- The part sits on a servo motor's shaft and drives the gear that rolls a robot's forearm.
- Datum: the motor's flange face, on its shaft axis.
- Shaft: 16 mm, from a shoulder of 21 mm diameter at 7 mm to its end at 35 mm, with a 5 mm key. An M5 screw and a 22 mm washer pull on the shaft's end.
- Driven gear: 60 straight teeth, module 1.5, 20° pressure angle, from 20 to 35 mm. Its axis is 75 mm away.
- The motor goes in with this part mounted, through a round hole of 65 mm.
- Torque 2.7 N m peak, both ways, at up to 5,000 rpm, in a greased chamber.
- 150 needed a year.

The centre distance fixes the tooth count: 2 × 75 / 1.5 − 60 = 40. The tips then measure 63 mm, which passes the 65 mm hole with 1 mm all round.

Tooth force is small, 2.7 / 0.03 = 90 N, but the pitch line runs at 16 m/s and the drive reverses constantly. Wear matters more than strength, so the teeth are hobbed in 42CrMo4 and induction hardened.

They run from 19 to 36 mm, 1 mm past the driven gear on either side, so that a small axial error costs no contact. A 28 mm hub reaches back from the teeth to the shaft's shoulder. The front face ends 1 mm beyond the shaft, so the washer clamps the pinion and not the shaft. The bore is ground after hardening to keep the teeth true, and a broached keyway takes the torque.

The part in FreeCAD (millimetres):

```python
"""J4 pinion."""

import math
import FreeCAD as App
import Part
from FreeCAD import Vector

Z = Vector(0, 0, 1)


def keyway(bore, key, start, end):
    return Part.makeBox(keyway_top(bore, key), key, end - start, Vector(0, -key / 2, start))


def keyway_top(bore, key):
    return bore / 2 + 0.4 * key + 0.2


PRESSURE_ANGLE = math.radians(20)
BACKLASH = 0.08


def half_tooth(module, teeth, r):
    """Half the angle that an involute tooth takes at radius r."""
    involute = lambda a: math.tan(a) - a
    base = module * teeth / 2 * math.cos(PRESSURE_ANGLE)
    return (math.pi / 2 - BACKLASH / module) / teeth + involute(PRESSURE_ANGLE) - involute(math.acos(min(base / r, 1)))


def tooth_gaps(module, teeth, start, end):
    """The gaps of a spur gear that has a tooth on its x axis."""
    pitch = module * teeth / 2
    root, form, past = pitch - 1.25 * module, pitch - 0.85 * module, pitch + 1.2 * module

    def side(r, s):
        a = s * (math.pi / teeth - half_tooth(module, teeth, r))
        return Vector(r * math.cos(a), r * math.sin(a), start)

    edges = [
        Part.Arc(side(form, -1), side(pitch, -1), side(past, -1)).toShape(),
        Part.LineSegment(side(past, -1), side(past, 1)).toShape(),
        Part.Arc(side(past, 1), side(pitch, 1), side(form, 1)).toShape(),
        Part.Arc(side(form, 1), Vector(root, 0, start), side(form, -1)).toShape(),
    ]
    gap = Part.Face(Part.Wire(edges)).extrude(Z * (end - start))
    return [gap.rotated(Vector(0, 0, 0), Z, 360 * (k + 0.5) / teeth) for k in range(teeth)]


J4_MOTOR_SHAFT = 16
J4_MOTOR_KEY = 5
J4_MOTOR_SHOULDER = 7
J4_MODULE = 1.5
J4_PINION_TEETH = 40


def spur_gear(profile, module, teeth, face, *less):
    spots = [Vector(r, 0, w) for r, w in profile]
    gear = Part.Face(Part.makePolygon(spots + spots[:1])).revolve(Vector(0, 0, 0), Z, 360)
    gear = gear.cut(tooth_gaps(module, teeth, face[0] - 1, face[1] + 1))
    for piece in less:
        gear = gear.cut(piece)
    return gear.removeSplitter()


def pinion_blank(shaft, shoulder, module, teeth, face, hub):
    """The profile of a pinion that is drawn against the shoulder of its motor's shaft."""
    bore, tip = shaft / 2, module * (teeth + 2) / 2
    return [(bore + 0.5, shoulder), (hub / 2, shoulder), (hub / 2, face[0]), (tip, face[0]), (tip, face[1]), (bore + 0.5, face[1]), (bore, face[1] - 0.5), (bore, shoulder + 0.5)]


J4_PINION_FACE = (19, 36)
J4_PINION = pinion_blank(J4_MOTOR_SHAFT, J4_MOTOR_SHOULDER, J4_MODULE, J4_PINION_TEETH, J4_PINION_FACE, 28)

result = spur_gear(J4_PINION, J4_MODULE, J4_PINION_TEETH, J4_PINION_FACE, keyway(J4_MOTOR_SHAFT, J4_MOTOR_KEY, 0, 40))
Part.show(result)
```
